On each flank of a serving robot, an oval opening of 166.8 × 152.8 mm holds a ring light, and this cover fills what the light leaves free. The datum is the opening's middle on the outer face of the LED board behind it, with x along the robot and z up: the body's surface lies about 21 mm out, and the board and its bracket have screw holes at x ±25, z +25 and −48. Two light bands, 12.5 mm wide, follow an oval of 166 × 152 mm above z +31.5 and below z −31.5 and are glued to the cover; slot mouths with round ends of 24 mm radius about x ±84 come in from both sides. It sits at the robot's widest place, where door frames rub, and 4,000 are made a year.

The cover is the oval inside the light bands, 140 × 126 mm, with an ear at each end that reaches the outer oval between the bands. The slot mouths are cut out of these ears with 0.4 mm of clearance. Toward the bands 0.5 mm stays free, as room for a gate's scar. Its face follows the curve of the body, which falls away faster toward the front than toward the rear. With the rear's curve at both ends, the front ear would stand about 2 mm proud of the body beside it, and could catch on a door frame. So the face comes in by about 2 mm at that end, wall and all. The light bands have to come in with it by as much, flanges too, which is asked of their designer. Left and right differ, in the covers and in the bands, and each needs its own cavity; of the covers, 2,000 of each hand are made a year. The program builds the left cover, and the right one is its mirror image.

ABS takes knocks well and moulds in the body's white. The wall is 2.5 mm. Four bosses run from the back of the face to the LED board. They are 6.6 mm across with 2.3 mm cores for thread-forming screws, which come from inside through bracket and board. No screw shows outside.

Bosses and edges all run along one axis, so a plain two-part mould without slides makes the part. The light bands' flanges are glued behind its edge.

CAD program (CadQuery, mm):

```python
"""Left side disc; the right one is its mirror image. The face looks toward -y, z is up and the robot's front lies toward -x; the brief's datum, on the LED board's outer face, lies at y = -222."""

import math
from itertools import accumulate
import cadquery as cq


def both(points):
    """The points and their mirror images across x = 0."""
    return [(side * p[0], *p[1:]) for p in points for side in (1, -1)]


THIN_WALL = 2.5
SEAM = 0.4
DRAFT = 1
BOSS_D, PILOT_D = 6.6, 2.3  # for thread-forming screws ST2.9
FAR = 600
WAIST_Z = 165
LIP_R = 24
SLOT_END = 84
RING_A = 83
RING_B = 76
RING_BAND = 13
ARC_FROM = 31
DISC_ROWS = [(84, 259, 0, -232, 2.4), (112, 266, 0, -239, 2.35), (140, 271, 0, -242, 2.3), (190, 270, 0, -243, 2.3), (246, 270, 0, -243, 2.3)]
FRONT_LESS = 27  # half width that the face's curve loses toward the front; it brings the front ear in by about 2 mm, flush with the body
DISC_SCREWS = both([(25, 25), (25, -48)])
DISC_SEAT = 222


def blend(rows, at):
    """The row whose first number is at, on curves through the rows that never overshoot them."""
    rates = [[(v - u) / (b[0] - a[0]) for u, v in zip(a, b)] for a, b in zip(rows, rows[1:])]
    slopes = [rates[0], *([2 * p * q / (p + q) if p * q > 0 else 0 for p, q in zip(a, b)] for a, b in zip(rates, rates[1:])), rates[-1]]
    k = max([0] + [i for i in range(len(rates)) if rows[i][0] <= at])
    h = rows[k + 1][0] - rows[k][0]
    t = (at - rows[k][0]) / h
    return [(1 + 2 * t) * (1 - t) ** 2 * a + t * (1 - t) ** 2 * h * p + t * t * (3 - 2 * t) * b + t * t * (t - 1) * h * q
            for a, b, p, q in zip(rows[k], rows[k + 1], slopes[k], slopes[k + 1])]


def even(rows, count):
    """So many rows at even steps along the curve through the given ones."""
    run = [0, *accumulate(math.dist(a[:4], b[:4]) for a, b in zip(rows, rows[1:]))]
    table = [(s, *row) for s, row in zip(run, rows)]
    return [blend(table, run[-1] * k / (count - 1))[1:] for k in range(count)]


def arch(w, h, n, lean=0):
    """Half a squarish oval from (w, 0) over (0, h) to (FRONT_LESS - w, 0); its sides lean in by lean degrees."""
    spans, slope, points = 24, math.tan(math.radians(lean)), []
    for k in range(spans + 1):
        c, s = math.cos(k * math.pi / spans), abs(math.sin(k * math.pi / spans))
        r = (abs(c) ** n + s ** n) ** (-1 / n)
        points.append(cq.Vector((w - FRONT_LESS * (c < 0) - slope * abs(h) * r * s) * r * c, h * r * s, 0))
    ways = [cq.Vector(-slope * abs(h), way * h, 0) * (math.pi / spans) for way in (1, -1)]
    return cq.Edge.makeSpline(points, tangents=ways, parameters=list(range(spans + 1)), scale=False)


def bow(w, h, n):
    """An arch with draft, closed by its chord."""
    chord = cq.Edge.makeLine(cq.Vector(FRONT_LESS - w, 0, 0), cq.Vector(w, 0, 0))
    return cq.Wire.assembleEdges([arch(w, h, n, DRAFT), chord])


def hull(rows, wall=0, count=14, ends=(-1, 1)):
    """Half a body through level sections; with wall, the room inside it. ends shift the room's bottom and top."""
    rows = even(rows, count)
    sections = []
    for k, (z, w, mid, tip, n) in enumerate(rows):
        low, high, way = rows[max(k - 1, 0)], rows[min(k + 1, len(rows) - 1)], math.copysign(1, tip - mid)
        if wall:
            w -= wall * math.hypot(1, min(abs(high[1] - low[1]) / (high[0] - low[0]), 4))
            tip -= way * wall * math.hypot(1, min(abs(high[3] - low[3]) / (high[0] - low[0]), 4))
            mid -= way
            z += ends[0] * (k == 0) + ends[1] * (k == len(rows) - 1)
        sections.append(bow(w, tip - mid, n).moved(cq.Location(cq.Vector(0, mid, z))))
    return cq.Workplane(obj=cq.Solid.makeLoft(sections))


def peg(start, d, length, draft):
    """A round rod along z from the height start, which widens by the draft."""
    more = length * math.tan(math.radians(draft))
    return cq.Solid.makeCone(d / 2, d / 2 + more, length, cq.Vector(0, 0, start), cq.Vector(0, 0, 1))


def boss(length=60):
    """A cored screw boss from its face to the wall that it stands on."""
    return peg(0, BOSS_D, length, DRAFT / 2).cut(peg(-1, PILOT_D, length + 2, -DRAFT / 2))


def disc_body(wall=0):
    return hull([(z - WAIST_Z, *rest) for z, *rest in DISC_ROWS], wall, 9)


def ring_oval(less):
    return cq.Workplane("XZ", origin=(0, -200, 0)).ellipse(RING_A - less, RING_B - less).extrude(60)


def disc_outline():
    slots = (
        cq.Workplane("XZ", origin=(0, -190, 0))
        .pushPoints([(SLOT_END + 20, 0), (-SLOT_END - 20, 0)])
        .slot2D(40 + 2 * (LIP_R + SEAM), 2 * (LIP_R + SEAM))
        .extrude(80)
    )
    return (
        ring_oval(0)
        .intersect(cq.Workplane().box(2 * FAR, 2 * FAR, 2 * ARC_FROM))
        .union(ring_oval(RING_BAND))
        .cut(slots)
    )


screw_boss = boss()
bosses = (
    cq.Workplane("XZ", origin=(0, -DISC_SEAT, 0))
    .pushPoints(DISC_SCREWS)
    .eachpoint(lambda loc: screw_boss.moved(loc), useLocalCoordinates=True)
)
room = disc_body(THIN_WALL).cut(bosses)
disc = disc_body().cut(room).intersect(disc_outline())

result = disc
```
